Behind a floor scrubber a squeegee gathers the dirty water, and this blade is its rear lip: it must wipe the floor dry and close the suction channel from behind. It lies on the rear face of the squeegee's body, an upright arc of 586 mm radius, 804 mm wide and bulging to the rear, and is clamped by a 2 mm steel strip from 32 to 64 mm above the floor; M6 screws pass through both at 48 mm height, 63, 225 and 325 mm to either side of the centre. Small wheels let the body sink until the lip is bent by about 4 mm in the middle and 1.5 at the ends, under some 60 N shared with a front blade whose tips stand 418 mm from the centre; the whole may be 900 mm wide, works in alkaline water, and 2,000 are needed a year.

A lip that bends and wipes wants even, flexible rubber, so I cut it flat from 4 mm chloroprene sheet on a steel-rule die and let the body give it its curve. The flat strip is about 974 mm long.

Its inner face spans 864 mm, which puts the tips 14 mm beyond the front blade's on each side, so water that passes the front blade's ends is still caught. The lower edge is unbroken, because any notch would leave a streak and let air in.

Height is 74 mm. The lowest 32 mm hang free below the strip and trail backwards as the lip bends.

Six holes of 7 x 7 mm with rounded corners pass the M6 screws with some play. They lie symmetrically about the centre, so a worn blade can be turned back to front and wipes with its second edge.

CAD program (CadQuery, mm):

```python
"""Rear blade."""

import math
import cadquery as cq

REAR = (458, 586)
BLADE_T, KNOB_Z, KNOB_Y = 4, 48, (83, 245, 345)
REAR_BLADE = (432, 74)  # half span, height

(centre, radius), (half, high) = REAR, REAR_BLADE
inner, outer = radius - 0.5, radius + BLADE_T - 0.5
sweep = math.asin(half / radius)
c, s = math.cos(sweep), math.sin(sweep)

blade = (
    cq.Workplane("XY", origin=(centre, 0, 0))
    .moveTo(inner * c, -inner * s)
    .lineTo(outer * c, -outer * s)
    .threePointArc((outer, 0), (outer * c, outer * s))
    .lineTo(inner * c, inner * s)
    .threePointArc((inner, 0), (inner * c, -inner * s))
    .close()
    .extrude(high)
)

slot = (
    cq.Workplane("XY", origin=(centre + radius, 0, KNOB_Z))
    .box(16, 7, 7)
    .edges("|X")
    .fillet(3)
)
for y in [side * (y - 20) for y in KNOB_Y for side in (-1, 1)]:
    angle = math.degrees(math.asin(y / radius))
    blade = blade.cut(slot.rotate((centre, 0, 0), (centre, 0, 1), angle))

result = blade
```
